Each end stop on the robot's shoulder and elbow is an M8 x 25 screw with a rubbery sleeve round it. I need the piece that stands between the screw's head and the aluminium part that it is screwed into.

Take that part's face as zero. It has a round seat 20 mm across and 2 mm deep, with the M8 thread in its middle. The screw's head is 13 mm across and 8 mm high, and must sit 7 mm up. The sleeve is 13 mm long with a 12.4 mm bore; it stretches over your piece and the head, from 2 to 15 mm up, and mustn't creep off. If the shoulder motor pushes against the stop at its full 55 N m, 57 mm from the axis, that is 965 N sideways at mid-sleeve. The screw must not slip or bend. 1,200 a year.

965 N at 8.5 mm above the face must go into the aluminium, not into the screw's shank. So the spacer gets a foot of 19.9 mm that stands in the seat. With 0.05 mm round the foot and 0.2 mm round the screw in the 8.4 mm bore, the foot meets its wall first. The 0.3 mm chamfer under the foot leaves 1.7 mm of the wall to bear on, so the pressure there is 965 / (20 x 1.7) = 28 MPa, which aluminium bears easily. The foot's width also resists tipping: about 10 N m over a 10 mm lever needs 1 kN of screw preload, far less than an M8 gives.

Above the foot, which ends 2 mm up, the body is 13 mm like the screw's head, so the sleeve runs straight over both. A 13.8 mm ring at its top, 1.5 mm wide, bites into the sleeve and keeps it on.

All of it is round, so it is turned from free-cutting bar and zinc plated.

The model, in FreeCAD:

```python
"""Stop spacer. Its foot leads a knock into the wall and floor of its seat, so that it can't slip and bend the screw. z = 0 is the mouth of the seat."""

import FreeCAD as App
import Part
from FreeCAD import Vector

STOP_SPACER = (13, 7)
STOP_FOOT = (20, 2)
STOP_SEAT_H, STOP_PLAY, STOP_BORE = 2, 0.1, 8.4  # the foot stands in a seat, and the spacer close round its screw
STOP_RING = (13.8, 1.5)


def rod(diameter, z0, z1):
    return Part.makeCylinder(diameter / 2, z1 - z0, Vector(0, 0, z0))


spacer = rod(STOP_FOOT[0] - STOP_PLAY, -STOP_SEAT_H, STOP_FOOT[1])
spacer = spacer.makeChamfer(0.3, [e for e in spacer.Edges if abs(e.CenterOfMass.z + STOP_SEAT_H) < 1e-4])
spacer = spacer.multiFuse([
    rod(STOP_SPACER[0], 0, STOP_SPACER[1]),
    rod(STOP_RING[0], STOP_SPACER[1] - STOP_RING[1], STOP_SPACER[1]),
]).removeSplitter()
spacer = spacer.cut(rod(STOP_BORE, -STOP_SEAT_H, STOP_SPACER[1]))

result = spacer
Part.show(result)
```
